- Holds the inner ring of a crossed roller bearing on the output flange of a robot joint. It must take no part in transmitting the gear's torque.
- Datum: the bearing's rear face, z = 0, with z running away from the bearing.
- Bearing bore Ø80. The flange's journal ends at z = -0.2.
- The flange also has a narrow heel, Ø53 to Ø57, level with z = 0, and twelve M4 threads on Ø71.
- A Ø53 boss passes through the middle and carries the gear. The gear's thin flexing wall begins at z = 7.
- Stationary case around it: Ø88 bore from z = 5.
- Tilting moment through the bearing: 400 N m.
- Runs in grease. Yearly need: 150.

With only 7 mm of height before the flexing wall, this is a flat ring: Ø53.2 inside, Ø86.8 outside, 5.5 mm thick. It clears the wall by 1.5 mm and the case by 0.6 mm. Countersunk M4 screws keep their heads inside that height.

The ring rests on the heel inside and on the bearing outside, and bridges the 0.2 mm gap over the journal. Tightening the screws between the two supports presses on the bearing. The bore clears the boss by 0.1 mm, so no gear torque goes through it.

The tilting moment pushes about 1.6 kN per screw pitch against the outer edge, 6.2 mm outside the screw circle. Between the countersinks 9.6 mm of metal remain, which gives about 205 MPa. The screws must clamp harder than the moment pulls, or the bearing works loose. At 3.5 kN per screw, 56% lands on the bearing, 1.95 kN per pitch, and this alone bends the ring to about 250 MPa; while the bearing stays clamped, the moment adds little. Normalised C45 from a tube wall over 16 mm thick, as this ring needs, yields at about 305 MPa, 6061-T6 at 240 to 275 MPa. That is why I use C45 and not aluminium. It is turned from tube, drilled and blackened.

The part in build123d (millimetres):

```python
"""Large clamp ring. z counts from the joint housing's output face: the bearing's rear face, z = 0 in the brief, lies at z = 28 here."""

import math
from types import SimpleNamespace
from build123d import *

JOINT_GAP = 1
RATIO, EFFICIENCY = 100, 0.75  # of the strain wave gears
JOINT_SIZES = dict(  # (J1 to J3, J4 to J6); z runs from the housing's output face to the cap, the branch points along x
    tag=("Large", "Small"),
    barrel_r=(74, 47.5), wall=(4.5, 4), top_z=(186, 119), cap_edge=(9, 6),
    seam_z=(156, 97), seam_tilt=(4, 8),
    branch_z=(86, 56), branch_r=(70, 45), branch_x=(95, 58), band_r=(72.5, 46), land=(14, 9),
    land_r=(68, 43.5), socket_r=(60, 36), spigot_bore_r=(50, 29), play=(0.06, 0.05), cord=(2, 1),  # connection under the band
    seat_r=(70, 43), ledge_z=(34, 22), ledge=(13, 9), ledge_r=(58.5, 36), case_bolt_r=(65, 39),  # cartridge seat
    m=(5, 3), radial_screw=(16, 12), case_screw=(35, 25), spline_screw=(30, 16), tie_screw=(60, 40), drive_pin=((6, 16), (4, 12)),  # screws and pins
    cover_z=(3, 2), cover_step_z=(7, 4.5), hub_r=(45, 26), seal_r=(52.5, 31), seal_w=(5, 3.5),  # lip seal
    cross_z=(12, 8), cross=((80, 120, 16), (45, 70, 10)),  # crossed roller bearing
    cup_seat=(4, 2.5), case_r=(57, 35), pilot_r=(44, 27.5),  # the flexspline's seat above the bearing, and the gear case
    clamp_r=(43.4, 26), clamp_t=(5.5, 3.5), heel=(2, 1.2), clamp_bolt_r=(35.5, 19.8), clamp_m=(4, 2.5), clamp_screw=(12, 8),  # clamp ring
    gear=(32, 20), pitch_r=(40.6, 25.4), cup=(38, 28), boss_r=(26.5, 16.5), boss=(6, 4),  # strain wave set
    cup_bolt_r=(20, 12), cup_m=(8, 5), cup_screw=(25, 16), spline_r=(55, 35), spline_w=(14, 7.5), spline_bolt_r=(50, 31),
    clip_r=(18, 11.45), clip=(1.75, 1.2), nose=(5, 3.5), clip_margin=(3, 2.3),  # circlips DIN 471 at both ends of the motor shaft
    front_rim=(9, 5), front_wall=(11, 6.5), ball=((40, 52, 7), (25, 37, 7)), tube_ball=((25, 32, 4), (15, 21, 4)),
    stator_r=(50, 30), stack=(30, 16), winding=(6, 4), air_r=(37.5, 21.5), rotor_r=(31, 16.5),  # frameless motor
    shaft_end_r=(19, 12), tube_wall=(2, 1), shield=(7, 6), shield_m=(3, 2.5), shield_bolt_r=(53.5, 32.5),
    star_r=(30, 18), pillar_r=(48, 30), board_pillar=(20, 15), cap_pillar=(25, 10), board_r=(62, 41),
    board_stud=(6, 5), cap_stud=(6, 6),  # of the pillars; the board pillar's ends inside the end shield, clear of the motor case
    board_slot=(22, 14), board_flat=(50, 32), centre_plug=((0, -41), (0, -30)), branch_plug=((19, 22), (12, 14)),
    bus_pegs=((-6.3, 6.3), (0,)), wrist_plugs=([(-4, 31)], []),  # Mini-Fit Jr 2 x 4 and Micro-Fit 2 x 2
    gear_average=(281, 64), peak=(433, 100), speed=(120, 180),  # N m that the gear bears over a cycle; in speeding up, at 23 and 8 A
    motor_torque=(4.2, 0.85), torque_constant=(0.25, 0.17),  # N m without end, and per A rms: wound to reach full speed on 48 V
    motor_amps=(15, 5), bus_amps=(20, 5),  # what the drive board carries without end
    spring_force=(900, 280), spring_travel=(2.2, 1.7), spring_t=(0.5, 0.4), spring_turns=(6, 4), waves=(4, 3),  # the brake wheel slips at 7.5 and 1.4 N m
    star_t=(3, 2), star_notch=(6, 3), washer_t=(1.5, 1), keyway=((4, 1.5), (3, 0.7)),  # brake wheel and its friction washers
    pin_d=(6, 3), pin_stroke=(5, 3), pin_height=(6, 4.5), guide_l=(10, 0), brake=("Large brake", "Brake"), brake_watts=(3, 2),  # brake pin
    bundle_d=(5.2, 2.7),  # the bus wires through the joint
)
RING_SCREWS = 12
PILOT = 2  # depth of the centring steps
BOARD_T = 1.6
CAP_RIM = 2.5
CAP_PLAY = 0.15


def joint_size(column):
    """One column of the table, with the heights at which the parts of the cartridge stack up."""
    s = SimpleNamespace(**{name: pair[column] for name, pair in JOINT_SIZES.items()})
    s.floor_z = -JOINT_GAP - s.land
    s.next_x = s.branch_x + JOINT_GAP
    s.spigot_r = s.socket_r - s.play
    s.tube_r = s.tube_ball[0] / 2
    s.boss_bore_r = s.tube_r + 0.5
    s.way_r = s.tube_r - s.tube_wall
    s.bundle_y = -s.tube_r / 3
    s.recess_z = -s.cover_z - 1
    s.clamp_z = s.cross_z + s.cross[2]
    s.cup_z = s.clamp_z + s.cup_seat
    s.motor_z = s.cup_z + s.cup
    s.spline_z = s.motor_z - s.spline_w
    s.case_z = s.motor_z + s.front_rim
    s.stack_z = s.motor_z + s.front_wall + 1 + s.winding
    s.ball_z = s.stack_z - 2 - s.ball[2]
    s.rear_ball_z = s.stack_z + s.stack + s.winding + 1
    s.shield_z = s.rear_ball_z + PILOT
    s.deck_z = s.shield_z + s.shield
    s.star_z = s.deck_z + s.pin_height - s.star_t / 2
    s.washer_z = s.star_z - s.washer_t
    s.rear_clip_z = s.star_z + s.star_t + s.washer_t + s.clip
    s.ring_top_z = s.rear_clip_z + s.clip_margin
    s.board_z = s.deck_z + s.board_pillar
    s.ceiling_z = s.board_z + BOARD_T + s.cap_pillar
    s.unit_x = s.star_r + 2
    s.lead_r = (s.air_r + s.stator_r) / 2 - 1
    s.lip_r = s.barrel_r - CAP_RIM - CAP_PLAY
    s.rated = min(s.gear_average, math.floor(s.torque_constant * s.motor_amps * RATIO * EFFICIENCY))
    return s


LARGE = joint_size(0)
CLEARANCE = {2.5: 2.9, 3: 3.4, 4: 4.5, 5: 5.5, 6: 6.6, 8: 9, 10: 11, 12: 13.5}
SUNK_HEAD = 2.24  # ISO 10642, times the thread
UNDER = (Align.CENTER, Align.CENTER, Align.MAX)
FLIP = Rot(180, 0, 0)


def sin(degrees):
    return math.sin(math.radians(degrees))


def tan(degrees):
    return math.tan(math.radians(degrees))


def figure(points):
    """A flat face through (x, y) corners; a third number rounds the corner, or chamfers it if it is negative."""
    corners = []
    for before, here, after in zip(points[-1:] + points[:-1], points, points[1:] + points[:1]):
        p, size = Vector(here[:2]), here[2] if len(here) > 2 else 0
        a, b = (Vector(before[:2]) - p).normalized(), (Vector(after[:2]) - p).normalized()
        half = a.get_angle(b) / 2
        back = size / tan(half) if size > 0 else -size
        crown = p + (a + b).normalized() * (size / sin(half) - size) if size > 0 else None
        corners.append((p + a * back, crown, p + b * back))
    edges = []
    for (start, crown, end), following in zip(corners, corners[1:] + corners[:1]):
        if (end - start).length > 1e-6:
            edges.append(Edge.make_line(start, end) if crown is None else Edge.make_three_point_arc(start, crown, end))
        if (following[0] - end).length > 1e-6:
            edges.append(Edge.make_line(end, following[0]))
    face = Face(Wire(edges))
    return face if face.normal_at().Z > 0 else -face


def section(profile):
    """Half a turned piece, from its (radius, z) corners, ready to revolve about z."""
    return Plane.XZ * figure(profile)


def ring_profile(inner, outer, z0, z1, edge=0):
    return [(inner, z0, -edge if inner else 0), (outer, z0, -edge), (outer, z1, -edge), (inner, z1, -edge if inner else 0)]


def circle_of(radius, count, z, start=0, down=False):
    return [Rot(0, 0, start + 360 * k / count) * Pos(radius, 0, z) * (FLIP if down else Pos()) for k in range(count)]


def plain(places, d, depth, sink=0, flat=False, ream=False, through=True):
    """A set of like holes. sink: diameter of a 90 degree countersink; flat: a counterbore."""
    return SimpleNamespace(places=places, d=d, depth=depth, sink=sink, flat=flat, ream=ream, through=through and not flat, pitch=0)


def clear(places, m, depth, sunk=False):
    return plain(places, CLEARANCE[m], depth, sink=SUNK_HEAD * m * sunk)


def drill(*sets):
    """Cuts sets of holes into the part that is being built."""
    for h in sets:
        with Locations(*h.places):
            Cylinder(h.d / 2, h.depth, align=UNDER, mode=Mode.SUBTRACT)
            if h.pitch and not h.through:
                Cylinder((h.d - h.pitch) / 2, h.depth + 2 * h.pitch, align=UNDER, mode=Mode.SUBTRACT)
            if h.sink:
                with Locations((0, 0, 0.3)):
                    Cone(h.d / 4, h.sink / 2 + 0.3, h.sink / 2 + 0.3 - h.d / 4, align=UNDER, mode=Mode.SUBTRACT)


def clamp_bolts(s, z):
    return circle_of(s.clamp_bolt_r, RING_SCREWS, z, 90 / RING_SCREWS)


def clamp_ring_profile(s):
    return ring_profile(s.boss_r + 0.1, s.clamp_r, s.clamp_z, s.clamp_z + s.clamp_t, 0.3)


def clamp_ring_holes(s):
    return [clear(clamp_bolts(s, s.clamp_z + s.clamp_t), s.clamp_m, s.clamp_t, sunk=True)]


s = LARGE

with BuildPart() as ring:
    revolve(section(clamp_ring_profile(s)), Axis.Z)
    drill(*clamp_ring_holes(s))

result = ring.part
```
